We need a tie for the base of a heavy test arm. The base is two milled brackets bolted end to end, and one tie on each side braces the joint between them. The outer side faces of both brackets are flush, so the tie lies flat across them.

Take the M6 thread in the rear bracket as datum. The thread in the front bracket is 195 mm forward and 80 mm up. Both threads are 14 mm deep and square to the faces. The rear bracket's mounting face is upright, 7 mm behind the datum, and bolts against the wall of the rover or test fixture. Nothing may stand out behind it.

With the arm stretched out, the base bends under about 1,400 N m. The brackets carry most of it. The tie gets what an M6 screw at each end can hold by friction, about 2 kN, in push or pull. It works indoors and in a chamber at −40 °C. Four a year.

The two threads are √(195² + 80²) = 211 mm apart, and both faces are flush, so a flat bar does the job without a bend. At four a year I have it laser-cut from 7075 plate, with its holes cut in the same pass.

Push decides the thickness. At 22 × 8 mm the bar buckles, taken as pinned, at π² × 71,000 × 939 / 211² = 15 kN, well above 2 kN. Beside a hole 15.4 × 8 mm remain, so 2 kN makes only 16 MPa. The section is chosen for stiffness, not strength.

The ends are round, about the hole centres, which leaves 7.7 mm of metal round each 6.6 mm hole, except behind the rear one. A 20 mm screw through 8 mm of plate leaves 12 mm in the thread, two diameters, and does not touch the bottom.

Left fully round, the rear end would reach 11 mm behind its hole's centre, where the wall is 7 mm away, so it would stand 4 mm into the wall and keep the bracket from seating. That end is therefore cut off parallel to the wall, 6 mm behind the hole's centre, which is 22.3° off square to the bar. This leaves 1 mm to the wall and 2.7 mm of metal behind the hole, and the screw's 10 mm head still bears all round. Even if the screw slipped and pulled on that edge, 2 kN over 2 × 2.7 × 8 mm would make only 46 MPa of shear. The laser makes the cut in the same pass, and the bar turned over fits the other side.

CAD program (OpenSCAD, mm):

```openscad
// Bipod strut: the tie, drawn flat with x along the bar and its rear hole, the one over the datum thread, at the origin.
// STRUT_FOOT and STRUT_TOP are the rear and front threads, forward and up from the arm's own zero.

$fn = 96;

CLEAR_6 = 6.6;
STRUT_TOP = [-98, 178];
STRUT_FOOT = [-293, 98];
STRUT_T = 8;
STRUT_BACK = 6;  // from the rear hole's centre to the cut end; the wall is 7 away
STRUT_W = 22;

run = STRUT_TOP - STRUT_FOOT;
length = norm(run);
slope = atan2(run.y, run.x);

module bipod_strut_blank() {
    difference() {
        hull()
            for (x = [0, length])
                translate([x, 0]) circle(d = STRUT_W);

        // cuts the rear end parallel to the wall
        rotate(-slope)
            translate([-20, -20]) square([20 - STRUT_BACK, 40]);

        for (x = [0, length])
            translate([x, 0]) circle(d = CLEAR_6);
    }
}

linear_extrude(height = STRUT_T) bipod_strut_blank();
```
